A robot's cables pass through the middle of its shoulder drive, where the motor shaft spins at up to 3000 rpm. Something must keep the 21 mm bundle off that shaft.

- Datum: the reducer's output face, which turns with the upper arm at up to 148°/s.
- The output has a recess 40.2 across and 2 deep. The arm's flat hub, with a 30 mm hole, closes over it. A plastic guide in that hole takes the bundle on through a 25 mm bore.
- The spinning bore is 29 mm throughout.
- At the far end, a fixed cap has a bore of 28.25 mm from 155.5 to 159 mm, then opens out.
- From 146.5 mm on, the bundle bends at a radius of 36 mm toward a tie that is fixed to the cap. Where the bend starts, the bundle's centre lies 1.5 mm off the axis, away from the tie.
- The bundle twists and slides a little inside, and must not be cut or worn at either end.
- No grease can be added later.
- 300 a year.

Acetal slides dry against both the aluminium cap and the cable jackets, so the sleeve needs neither bearing nor grease. It is turned from bar.

A flange 40 mm across and 2 mm thick fills the output's recess, and the arm's hub shuts it in without a screw. The sleeve therefore turns with the arm. Its far end runs in the fixed cap with 0.25 mm of play. Held at both ends, the long thin tube stays off the shaft.

The outside is 28 mm, 0.5 mm clear of the spinning bore all round. A 1.5 mm wall leaves a 25 mm bore, so the 21 mm bundle has 4 mm in which to move. The length is 159 mm, to the end of the cap's straight bore.

The flange's mouth is chamfered by 1 mm. At the far end the bundle bends and the sleeve turns against it, so the bore's edge is rounded there to a radius of 1 mm. A 0.3 mm chamfer would be too little: its edge would lie about 0.3 mm from the bundle, and would wear it. The round lies about 0.6 mm from the bundle, which meets a smooth curve if it moves over. The 1.5 mm wall allows this: with the 0.3 mm chamfer outside, 0.2 mm of flat end is left.

CAD program (build123d, mm):

```python
"""J2 sleeve. The flange's outer face lies on z = 0, at the reducer's output face; the tube runs into the drive, down to z = -159."""

import math
from typing import NamedTuple
from build123d import *

DRAFT = 1.5
DOWEL_PLAY, DOWEL_TRAVEL = 0.04, 0.6  # where a dowel slips in: over its diameter, and along a slot
MARK_W, MARK_DEPTH, MARK_IN = 2.4, 2, 3  # zero marks: two notches in line across each joint give the motor's turn, and its encoder the rest


class Reducer(NamedTuple):
    """A closed reducer with its own output bearing. The flange's input side lies on z = 0, the output looks up."""
    flange_d: float
    flange_t: float
    bolt_circle: float
    bolt: int
    bolts: int
    body_d: float
    body_h: float
    spigot_d: float
    depth: float
    out_d: float
    out_h: float
    out_circle: float
    out_bolt: int
    dowel: int
    shaft_d: float
    bore: float


MAIN = Reducer(145, 10, 134, 5, 12, 122, 42, 100, 16, 90, 46, 64, 8, 6, 36, 29)  # J1 and J2, cycloidal
ELBOW = Reducer(115, 9, 102, 4, 12, 90, 16, 90, 22, 76, 21, 57, 6, 6, 36, 29)  # J3, strain wave 25
STACK_400W, STACK_750W = 18, 36
STACK_START = 16
CAN_TAIL = 16
BRAKE_T = 18
ENCODER_T = 9
SLEEVE = (28, 25, 40)  # outside, bore, flange
SLEEVE_IN = 2
SLEEVE_MOUTH = 1  # radius of the bore's far edge, where the bundle bends
J4_SLEEVE, J4_SLEEVE_LENGTH = (18, 16, 28), 56
SLEEVE_FLANGE_T = 2
CENTRE = [(0, 0)]


def polar(r, angle):
    return r * math.cos(math.radians(angle)), r * math.sin(math.radians(angle))


def band(hubs, inset=0):
    """The lines and arcs of a band that is laid anticlockwise round hubs (u, v, radius); a negative radius is a hollow."""
    hubs, runs = [(Vector(u, v), r - inset) for u, v, r in hubs], []
    for (c, r), (d, s) in zip(hubs, hubs[1:] + hubs[:1]):
        turn = math.atan2((d - c).Y, (d - c).X) - math.acos((r - s) / (d - c).length)
        out = Vector(math.cos(turn), math.sin(turn))
        runs.append((c + out * r, d + out * s))
    return [edge for (a, b), (c, _) in zip(runs, runs[1:] + runs[:1]) for edge in (Edge.make_line(a, b), Edge.make_tangent_arc(b, b - a, c))]


def outline(hubs, inset=0):
    return Face(Wire(band(hubs, inset)) if len(hubs) > 1 else Wire.make_circle(hubs[0][2] - inset, Plane(Vector(hubs[0][:2]))))


def lean(depth, draft=DRAFT):
    return abs(depth) * math.tan(math.radians(draft))


def slab(hubs, plane, start, end, draft=DRAFT, edge=0, inset=0):
    """A drafted body from one offset of the plane to another, with the far edge rounded."""
    with BuildPart() as body:
        loft([plane.offset(start) * outline(hubs, inset), plane.offset(end) * outline(hubs, inset + lean(end - start, draft))], ruled=True)
        if edge:
            fillet(body.faces().sort_by(Axis(plane.origin, plane.z_dir))[-1 if end > start else 0].edges(), edge)
    return body.part


def turned(profile, plane=Plane.XY):
    """A body of revolution about the plane's z, from (diameter, z) points."""
    with BuildPart() as body:
        with BuildSketch(Plane(plane.origin, plane.x_dir, -plane.y_dir)):
            with BuildLine():
                Polyline([(d / 2, z) for d, z in profile], close=True)
            make_face()
        revolve(axis=Axis(plane.origin, plane.z_dir))
    return body.part


class Side(NamedTuple):
    """A face of a piece. It looks along the plane's z (way 1) or against it (way -1)."""
    plane: Plane
    way: int

    def at(self, spots=CENTRE, lift=0):
        return [self.plane.location * Location((u, v, self.way * lift), (0 if self.way > 0 else 180, 0, 0)) for u, v in spots]

    def out(self, by):
        return Side(self.plane.offset(self.way * by), self.way)


class Mark(NamedTuple):
    """A zero mark: a notch in a side, along a ray from its origin, that runs out through the rim."""
    side: Side
    angle: float
    rim: float

    @property
    def spots(self):
        return [polar(self.rim + way * MARK_IN, self.angle) for way in (1, -1)]

    def cutter(self):
        return slab([(*at, MARK_W / 2) for at in self.spots], self.side.plane, 0, -self.side.way * MARK_DEPTH, 0)


class DowelSlot(NamedTuple):
    """For a dowel that only clocks a piece: close at its flanks, and free along the ray from the side's origin."""
    side: Side
    spot: tuple
    dowel: float
    depth: float

    @property
    def spots(self):
        return [tuple(Vector(self.spot) + Vector(self.spot).normalized() * way * DOWEL_TRAVEL / 2)[:2] for way in (1, -1)]

    @property
    def width(self):
        return self.dowel + DOWEL_PLAY

    def cutter(self):
        with BuildPart() as slot:
            with BuildSketch(self.side.plane):
                SlotCenterPoint(self.spot, self.spots[0], self.width)
            extrude(amount=-self.side.way * self.depth)
        return slot.part


def machine(cuts):
    """In the open part: faces each Side flat, and takes away the cutter of any other cut. This sleeve has no such cuts."""
    for cut in cuts:
        if isinstance(cut, Side):
            split(bisect_by=cut.plane, keep=Keep.BOTTOM if cut.way > 0 else Keep.TOP)
        elif isinstance(cut, (Mark, DowelSlot)):
            add(cut.cutter(), mode=Mode.SUBTRACT)
        else:
            cutter = cut.cutter()
            add([place * cutter for place in cut.side.at(cut.spots)], mode=Mode.SUBTRACT)


def can_length(stack):
    return STACK_START + stack + CAN_TAIL


def drive_length(stack):
    return can_length(stack) + BRAKE_T + ENCODER_T


def sleeve_profiles(sizes, length):
    d, bore, flange = sizes
    return ([(d - 0.6, -length), (d, 0.3 - length), (d, -SLEEVE_FLANGE_T), (flange, -SLEEVE_FLANGE_T), (flange, 0)],
            [(bore, -length), (bore, -1), (bore + 2, 0)])


SLEEVES = {**{axis: (SLEEVE, unit.out_h + unit.depth + drive_length(stack) + SLEEVE_IN)
              for axis, unit, stack in (("J1", MAIN, STACK_400W), ("J2", MAIN, STACK_750W), ("J3", ELBOW, STACK_400W))}, "J4": (J4_SLEEVE, J4_SLEEVE_LENGTH)}
profiles = sleeve_profiles(*SLEEVES["J2"])
cuts = ()

outside, inside = profiles
with BuildPart() as piece:
    add(turned(outside + inside[::-1]))
    machine(cuts)
    fillet(piece.faces().sort_by(Axis.Z)[0].inner_wires()[0].edges(), SLEEVE_MOUTH)

result = piece.part
```
